Two upright posts let a robot's squeegee slide up and down under its swinging arm. Heights count from the top of the plate that carries the posts, and travel from where the squeegee's blades just touch the floor, still straight. At work they fold, and it rides 4.4 mm lower.

- The plate is 5 mm stainless, with an 8.2 mm hole for each post.
- A brass bush in the arm has a 12 mm bore, and bears from 41 to 44 mm. Its lower end is at 28 mm.
- Travel: 25 mm up, where the post must stop against the bush's lower end, and 17 mm down.
- The downward stop is the head of an M4 thumb screw on the post's end. It lands in the bush's well, whose floor is at 48 mm.
- A spring of 19.4 mm inside diameter stands on the plate round the post.
- Load: 300 N sideways at the bush if the squeegee snags.
- Dirty water; 400 a year.

Both stops can be built into one turned piece. A collar 16 mm across and 3 mm high meets the bush after 28 - 3 = 25 mm of lift. The post ends at 65 mm, so the thumb screw's head lands in the well after 65 - 48 = 17 mm of drop. The collar also keeps the spring central.

I use stainless 304, because the post is welded into a stainless plate and stands in the wet. An 8 mm spigot, 5 mm long, fills the plate's hole. The sliding part is 11.8 mm across, 0.2 mm loose in the bush, so that some dirt doesn't jam it.

The snag is worst with the squeegee fully down, when the bush bears 56.5 mm above the collar. 300 N then bend the post with 17 N m, or 105 MPa. Below, the collar's edge bears on the plate and spares the thinner spigot. The M4 thread in the end is 12 mm deep.

The model, in CadQuery:

```python
"""Guide post. Here z counts from the floor, with the squeegee's blades just touching it: the top of the plate is at z = 61."""

import cadquery as cq

SQUEEGEE_FLOAT = 17
ARM_Z = 105
SQUEEGEE_Z = 49
SQUEEGEE_T = 3
CARRIER_T = 5
CARRIER_GAP = 4
GUIDE_D = 12
GUIDE_WELL = (17.4, 7)

PITCH = {3: 0.5, 4: 0.7, 5: 0.8, 6: 1, 8: 1.25, 12: 1.75}
TAP_DRILL = {3: 2.5, 4: 3.3, 5: 4.2, 6: 5, 8: 6.8}
SQUEEGEE_TOP = SQUEEGEE_Z + SQUEEGEE_T
CARRIER_Z = SQUEEGEE_TOP + CARRIER_GAP
CARRIER_TOP = CARRIER_Z + CARRIER_T
GUIDE_TOP = ARM_Z - 3 + GUIDE_WELL[1] + SQUEEGEE_FLOAT
POST_STOP = CARRIER_TOP + 3

part = (
    cq.Workplane("XY", origin=(0, 0, CARRIER_Z))
    .circle(4)
    .extrude(CARRIER_T)
    .faces("<Z")
    .edges()
    .chamfer(0.5)
    .faces(">Z")
    .workplane()
    .circle(8)
    .extrude(POST_STOP - CARRIER_TOP)
    .faces(">Z")
    .edges()
    .chamfer(0.5)
    .faces(">Z")
    .workplane()
    .circle(GUIDE_D / 2 - 0.1)
    .extrude(GUIDE_TOP - POST_STOP)
    .faces(">Z")
    .edges()
    .chamfer(1)
)

# A blind tapped hole on the axis: the thread, then three pitches of the drill.
part = part.faces(">Z").workplane().cboreHole(TAP_DRILL[4], 4, 12, depth=12 + 3 * PITCH[4])

result = part
```
